Torque leaves or enters a gantry's belt pulley through this short shaft, which links it to a jaw coupling outside the housing. Distances run from the pulley's middle plane. The pulley has a 16 mm bore with a 5 mm keyway and ends at 32 mm. A cover with a 25 mm hole stands between 34 and 38 mm, and the housing's face is at 40 mm. The coupling's clamp hub is 55 mm in diameter and 30 mm long, with a 20 mm bore and a 6 mm keyway, and it must run clear of the housing. Peak torque is 24 N m, reversing, at up to 600 rpm. Each machine has two, so the shop makes 100 a year.

Two bores of different size and a gap between them give a stepped shaft, turned from C45 bar. The pulley end is 15.97 mm in diameter and 26 mm long, and is fixed with retaining compound that takes up the play while the key carries the torque.

A 24 mm collar, 12 mm long, stops against the pulley's end, passes the cover's hole with 0.5 mm to spare all round, and holds the hub 4 mm off the housing. The hub's seat is 20 mm in diameter and 30 mm long.

The weakest section is the thin end at its 3 mm deep keyway, where a 12.97 mm circle of metal remains. At 24 N m that sees 16 × 24,000 / (π × 12.97³) = 56 MPa. Both keyways are milled in line, in one clamping.

The part in CadQuery (millimetres):

```python
"""Stub shaft."""

import cadquery as cq

KEY_PLAY = 0.2
# DIN 6885: side, length, depth of the shaft's keyway
KEY5 = (5, 20, 3)
KEY6 = (6, 25, 3.5)
PULLEY_END = 32
HUB_L = 30
COUPLING_Y = 44  # where the coupling's hub begins, from the pulley's middle plane
SHAFT_D = 20
STUB_D, STUB_START, STUB_END = 15.97, 6, COUPLING_Y + HUB_L  # keyed into the pulley, with retaining compound
STUB_OUTLINE = [(STUB_D - 1, STUB_START), (STUB_D, STUB_START + 1), (STUB_D, PULLEY_END), (24, PULLEY_END), (24, COUPLING_Y),
                (SHAFT_D, COUPLING_Y), (SHAFT_D, STUB_END - 1), (SHAFT_D - 2, STUB_END)]
STUB_KEYS = [(KEY5, STUB_D, 19), (KEY6, SHAFT_D, COUPLING_Y + HUB_L / 2)]


def turned(outline):
    """Revolves an outline of (diameter, z) with z rising."""
    axis = [(0, outline[-1][1]), (0, outline[0][1])]
    return (
        cq.Workplane("XZ")
        .polyline([(d / 2, z) for d, z in outline + axis])
        .close()
        .revolve(360, (0, 0), (0, 1))
    )


def shaft_keyway(key, d, z):
    side, length, depth = key
    return (
        cq.Workplane("YZ")
        .workplane(offset=d / 2 - depth)
        .center(0, z)
        .slot2D(length + KEY_PLAY, side, 90)
        .extrude(side)
    )


part = turned(STUB_OUTLINE)
for key, d, z in STUB_KEYS:
    part = part.cut(shaft_keyway(key, d, z))

result = part
```
